- Keeps a battery pack from rattling in a robotic mower; one pad lies under the pack and one on top.
- Pack: 420 g, 76 x 38 mm in plan with 9 mm corners, 70 mm high.
- The pack stands between a hatch below and a board holder above, whose faces are 74 mm apart.
- Pack height and mouldings vary by a few tenths of a millimetre.
- Knocks of about 5 g; dry, inside the sealed chassis; warm when charging.
- It must stay with the pack when a dealer changes it.
- 40,000 a year.

The pack leaves 74 − 70 = 4 mm, or 2 mm at each end. A 3 mm foam pad squeezed to 2 mm fills that gap, and still presses when the parts come out a few tenths short.

A knock of 5 g on 420 g is 21 N. Over 70 x 32 mm that is about 9 kPa, which soft foam can take without a moulded spring or clip.

The pad ends 3 mm inside the pack's edge all round, with 6 mm corners that follow the pack's own 9 mm ones. It can then spread a little and does not catch as the pack slides in.

Adhesive sheet cut on a steel-rule die needs only a cheap tool, and the glue keeps the pad on the pack.

The model, in CadQuery:

```python
"""Battery pad."""

import cadquery as cq

PAD_THICK = 3
PAD_SIZE = (70, 32)

result = (
    cq.Workplane("XY")
    .rect(*PAD_SIZE)
    .extrude(PAD_THICK)
    .edges("|Z")
    .fillet(6)
)
```
